- Coarse filter of a robot vacuum cleaner. It catches fluff before the pleated fine filter, which would clog early.
- It sits in the front of the fine filter's frame. The frame's opening is 49.8 × 31.7 mm, and the pleats begin 4.5 mm behind its face.
- Air flows from the opening toward the pleats and presses it that way.
- The owner takes it out to clean it and puts it back, without tools and either way round.
- It must not fall out when the frame is knocked against a dustbin.
- Dry dust and hair; it may be rinsed.
- 60,000 a year, plus spares.

Nothing but its own squeeze should hold it, so that the owner can pull it out with two fingers. Open-cell foam lets air through its whole depth and springs back after rinsing.

I make it 51.8 × 33.7 mm, 2 mm more than the opening each way. Soft foam can come off the die about 0.8 mm small, and even such a piece keeps about 1.2 mm of squeeze. Were it only 0.8 mm more than the opening, a small piece would have no grip left, fall out when the frame is knocked and perhaps let fluff past its edges. At 4 mm thick it fits the 4.5 mm before the pleats, which back it up against the air, and it stays half a millimetre behind the frame's face.

The shape is a plain rectangle with 1 mm corners and the same on both sides, so it can't go in wrongly. A steel-rule die cuts it from sheet with little waste, and spares cost next to nothing.

The model, in build123d:

```python
"""Foam filter."""

from build123d import *

FLOOR_TOP = 14
BIN_Z = (FLOOR_TOP + 0.2, 58.5)
BIN_FLOOR = BIN_Z[0] + 2.4
FILTER_Y = (45, 100.8)
FILTER_TOP = 54.3
FILTER_RIM = 3


def outline(*corners):
    """A flat face through corners (x, y), or (x, y, radius) where one is rounded."""
    points = [Vector(*c[:2]) for c in corners]
    face = Face(Wire.make_polygon(points))
    if face.normal_at().Z < 0:
        face = Face(Wire.make_polygon(points[::-1]))
    for radius in {c[2] for c in corners if len(c) > 2 and c[2]}:
        spots = [p for p, c in zip(points, corners) if c[2:] == (radius,)]
        face = face.fillet_2d(radius, [v for v in face.vertices() if any((Vector(v) - p).length < 1e-5 for p in spots)])
    return face


def oblong(x0, x1, y0, y1, r=0):
    return outline((x0, y0, r), (x1, y0, r), (x1, y1, r), (x0, y1, r))


def straight(face, z0, z1, on=Plane.XY):
    return on * Solid.extrude(Pos(0, 0, z0) * face, (0, 0, z1 - z0))


def put(*solids):
    add([s for shape in solids for s in shape.solids()])


def filter_outline(inset=0.0):
    return oblong(FILTER_Y[0] + inset, FILTER_Y[1] - inset, BIN_FLOOR + inset, FILTER_TOP - inset, 1)


with BuildPart() as foam:
    put(straight(filter_outline(FILTER_RIM - 1), 0, 4))  # 1 mm over the frame's opening all round: this squeeze alone holds it

result = foam.part
```
